A child turns a toy dinosaur on and off with one finger, through a slot in its chest, and this part carries the push to a small slide switch inside. From the front face of the switch's body, its 2.0 x 1.5 mm lever stands out 4.0 mm and travels 2 mm sideways; the slot, 6.2 mm long and 4.0 mm high, begins 3.3 mm in front, and the chest's skin ends at about 8 mm. The part must not come out through the slot, and 100,000 are needed a year.

The lever ends well inside the chest, so the part is an extension with a grip at one end and a finger stub at the other, moulded in ABS.

- **Stem:** 3.6 mm across at its root. With 2 mm of travel it sweeps 5.6 mm of the 6.2 mm slot, so the switch and not the slot ends the movement.
- **Length:** 9.6 mm, starting 1.4 mm in front of the switch. It ends at 11 mm, about 3 mm proud of the chest, and its end is rounded.
- **Flange:** 5.4 mm across and 1 mm thick, behind a slot only 4.0 mm high. The part cannot be pulled out, even if it leaves the lever.
- **Grip:** a pocket of 1.97 x 1.47 mm, 2.6 mm deep, is 0.03 mm tight on the lever both ways. It is pressed on without glue.

The model, in build123d:

```python
"""Switch knob. Z = 0 is the back of its flange, 1.4 mm in front of the switch's body; Z points out of the chest."""

import math
from build123d import *

KNOB_LENGTH = 9.6


def loop(points, z):
    """A closed wire at height z through corners (x, y) or (x, y, radius)."""
    ends, edges = [], []
    for before, here, after in zip(points[-1:] + points, points, points[1:] + points[:1]):
        corner = Vector(here[0], here[1], z)
        a, b = ((Vector(p[0], p[1], z) - corner).normalized() for p in (before, after))
        half, radius = math.radians(a.get_angle(b)) / 2, sum(here[2:])
        run = radius / math.tan(half) if radius else 0
        ends.append((corner + a * run, radius and corner + (a + b).normalized() * radius * (1 / math.sin(half) - 1), corner + b * run, radius))
    for (start, middle, end, radius), following in zip(ends, ends[1:] + ends[:1]):
        edges += ([Edge.make_three_point_arc(start, middle, end)] if radius else []) + [Edge.make_line(end, following[0])]
    return Wire(edges)


def half_section(profile):
    """The face to revolve about Z, through corners (radius, z) or (radius, z, fillet)."""
    return Plane.XZ * Face(loop(profile, 0))


with BuildPart() as knob:
    revolve(half_section([(0, 0), (2.7, 0), (2.7, 1), (1.8, 1), (1.7, KNOB_LENGTH, 0.8), (0, KNOB_LENGTH)]), Axis.Z)
    Box(1.97, 1.47, 2.6, align=(Align.CENTER, Align.CENTER, Align.MIN), mode=Mode.SUBTRACT)  # grips the switch's lever

result = knob.part
```
